One end of a cargo drone's winch beam hangs from the airframe by this piece, which also steadies a battery cradle. From the floor under the aircraft's middle, x runs to starboard, y aft and z up. The airframe offers a 3 mm gap between x 259 and 262, with M5 screws at z 634, y -159, -137, -11 and 11. The beam, 160 x 66 mm, ends at x 232, centred at y -30, z 480, with M5 threads ±73.5 and ±27.5 mm from there. The cradle's rim is at z 388, with M5 holes at x 310, y -105 and 71. Above it stands a draining battery socket, 30 x 96 mm, at x 296, y -17, with M4 threads at ±42 mm. Its 15 mm power cables, at y -35 and 1, and a 4 mm one between them pass inboard at z 412. A rubber cap buttons into 6 mm holes at z 440, y -49 and 15. A soft cover snaps into a 76 x 38 mm window over the beam's end, centred at y -24, z 479. The load is 430 N; 2,000 a year.

Everything here is a flat face with holes, at 2,000 a year, so I laser cut it from 5052-H32 and give it three bends. No tool has to be paid off. The airframe's gap sets the thickness at 3 mm.

The web lies against the beam's end at x 232. Its top edge bends outward and then up into a tab that fills the gap. That crank of 27 mm makes 430 N × 27 mm = 11.6 N m. Over the 189 mm wide tab it gives 41 MPa, far below yield.

The lower edge bends outward into a shelf on the cradle's rim, which takes the socket. Five 4 mm holes under the socket let its water out. The cable holes are 18 and 8 mm, for grommets.

Three slanted windows save weight and leave struts between the screws. A fourth, 76 x 38 mm, opens at the beam's end.

The model, in CadQuery:

```python
"""Right side plate. Here x runs to port, so the finished plate lies at negative x."""

import cadquery as cq

CLEAR = {3: 3.4, 4: 4.5, 5: 5.5, 6: 6.6, 8: 8.5}
BEAM_OUT = 262
CROSS_Y = (-148, 0)
CROSS_PORTS = (11, 21)
STRAP_W = 41
STRAP_LOW = 634
BRACKET_WEB = 259
CRADLE_AT = (386, -17, 138)
CRADLE_H = 250
CRADLE_STAY = (-76, 88)
PACK_POLES = (-18, 18)
PLUG_PINS = {-32: 8, 32: 6}
SHELF_Z = CRADLE_AT[2] + CRADLE_H
SOCKET_X = 296
SOCKET_SCREW = 42
SOCKET_LEAD_Z = 412
SOCKET_DRAINS = (0, *PACK_POLES, *PLUG_PINS)
RAIN_CAP_STUDS = (6, 32)
RAIN_CAP_Z = 440
PLATE_X, PLATE_T, PLATE_TOP, SHELF_X, TAB_TOP = 232, 3, 604, 318, 648
PLATE = [(-180, 598), (33, 598), (33, 590), (92, 508), (92, 394), (-135, 394), (-135, 452), (-180, 518)]
PLATE_WINDOWS = [[(-163, 580), (-131, 540), (-131, 480), (-163, 522)], [(-130, 578), (-8, 578), (-102, 533)], [(-78, 526), (22, 574), (58, 526)]]
HATCH_AT = (-24, 479)
HATCH = (76, 38)
PLATE_HOLES = [(y + u, 492 + v) for y in (-98, 64) for u, v in ((13, 12), (-13, 12), (-13, -12), (13, -12))]
WINCH_BEAM_AT = (-30, 480)
WINCH_PORTS = (73.5, 27.5)

CRADLE_STAYS = [(CRADLE_STAY[0], s * CRADLE_STAY[1]) for s in (-1, 1)]
WINCH_BEAM_SCREWS = [(WINCH_BEAM_AT[0] + s * WINCH_PORTS[0], WINCH_BEAM_AT[1] + r * WINCH_PORTS[1]) for s in (-1, 1) for r in (-1, 1)]
TAB_SCREWS = [(y + s * CROSS_PORTS[0], STRAP_LOW) for y in CROSS_Y for s in (-1, 1)]
SHELF_HOLES = [
    (CLEAR[5], [(CRADLE_AT[0] + x, CRADLE_AT[1] + y) for x, y in CRADLE_STAYS]),
    (CLEAR[4], [(SOCKET_X, CRADLE_AT[1] + s * SOCKET_SCREW) for s in (-1, 1)]),
    (4, [(SOCKET_X, CRADLE_AT[1] + y) for y in SOCKET_DRAINS]),
]
PLATE_WAYS = [(18, [(CRADLE_AT[1] + y, SOCKET_LEAD_Z) for y in PACK_POLES]), (8, [(CRADLE_AT[1], SOCKET_LEAD_Z)])]
WEB_HOLES = [
    (CLEAR[5], WINCH_BEAM_SCREWS),
    (4, PLATE_HOLES),
    (RAIN_CAP_STUDS[0], [(CRADLE_AT[1] + s * RAIN_CAP_STUDS[1], RAIN_CAP_Z) for s in (-1, 1)]),
    *PLATE_WAYS,
]
TAB_ROOT, TAB_Y = BRACKET_WEB - PLATE_T - 4, (CROSS_Y[0] - STRAP_W / 2, CROSS_Y[1] + STRAP_W / 2)  # the top shelf ends there beside its flange


def make_left_side_plate():
    t, x = PLATE_T, PLATE_X
    (front, top), (back, _), (low_back, low), (low_front, _) = PLATE[0], PLATE[1], PLATE[4], PLATE[5]

    web = cq.Workplane("YZ", origin=(x, 0, 0)).polyline(PLATE).close().extrude(t)
    top_shelf = (
        cq.Workplane("XZ", origin=(0, back, 0))
        .moveTo(x, top - 1)
        .lineTo(x, PLATE_TOP - 2 * t)
        .tangentArcPoint((x + 2 * t, PLATE_TOP), relative=False)
        .lineTo(TAB_ROOT, PLATE_TOP)
        .lineTo(TAB_ROOT, PLATE_TOP - t)
        .lineTo(x + 2 * t, PLATE_TOP - t)
        .tangentArcPoint((x + t, PLATE_TOP - 2 * t), relative=False)
        .lineTo(x + t, top - 1)
        .close()
        .extrude(back - front)
    )
    tab = (
        cq.Workplane("XZ", origin=(0, TAB_Y[1], 0))
        .moveTo(TAB_ROOT, PLATE_TOP)
        .lineTo(BRACKET_WEB - t, PLATE_TOP)
        .tangentArcPoint((BRACKET_WEB, PLATE_TOP + t), relative=False)
        .lineTo(BRACKET_WEB, TAB_TOP)
        .lineTo(BEAM_OUT, TAB_TOP)
        .lineTo(BEAM_OUT, PLATE_TOP + t)
        .tangentArcPoint((BEAM_OUT - 2 * t, PLATE_TOP - t), relative=False)
        .lineTo(TAB_ROOT, PLATE_TOP - t)
        .close()
        .extrude(TAB_Y[1] - TAB_Y[0])
    )
    shelf = (
        cq.Workplane("XZ", origin=(0, low_back, 0))
        .moveTo(x, low + 1)
        .lineTo(x, SHELF_Z + 2 * t)
        .tangentArcPoint((x + 2 * t, SHELF_Z), relative=False)
        .lineTo(SHELF_X, SHELF_Z)
        .lineTo(SHELF_X, SHELF_Z + t)
        .lineTo(x + 2 * t, SHELF_Z + t)
        .tangentArcPoint((x + t, SHELF_Z + 2 * t), relative=False)
        .lineTo(x + t, low + 1)
        .close()
        .extrude(low_back - low_front)
    )
    plate = web.union(top_shelf).union(tab).union(shelf)

    for window in PLATE_WINDOWS:
        plate = plate.cut(cq.Workplane("YZ", origin=(x, 0, 0)).polyline(window).close().extrude(t).edges("|X").fillet(5))
    plate = plate.cut(cq.Workplane("YZ", origin=(x, 0, 0)).center(*HATCH_AT).rect(*HATCH).extrude(t).edges("|X").fillet(5))
    for d, spots in WEB_HOLES:
        plate = plate.cut(cq.Workplane("YZ", origin=(x, 0, 0)).pushPoints(spots).circle(d / 2).extrude(t))
    plate = plate.cut(cq.Workplane("YZ", origin=(BRACKET_WEB, 0, 0)).pushPoints(TAB_SCREWS).circle(CLEAR[5] / 2).extrude(BEAM_OUT - BRACKET_WEB))
    for d, spots in SHELF_HOLES:
        plate = plate.cut(cq.Workplane("XY", origin=(0, 0, SHELF_Z)).pushPoints(spots).circle(d / 2).extrude(t))
    return plate


result = make_left_side_plate().mirror("YZ")
```
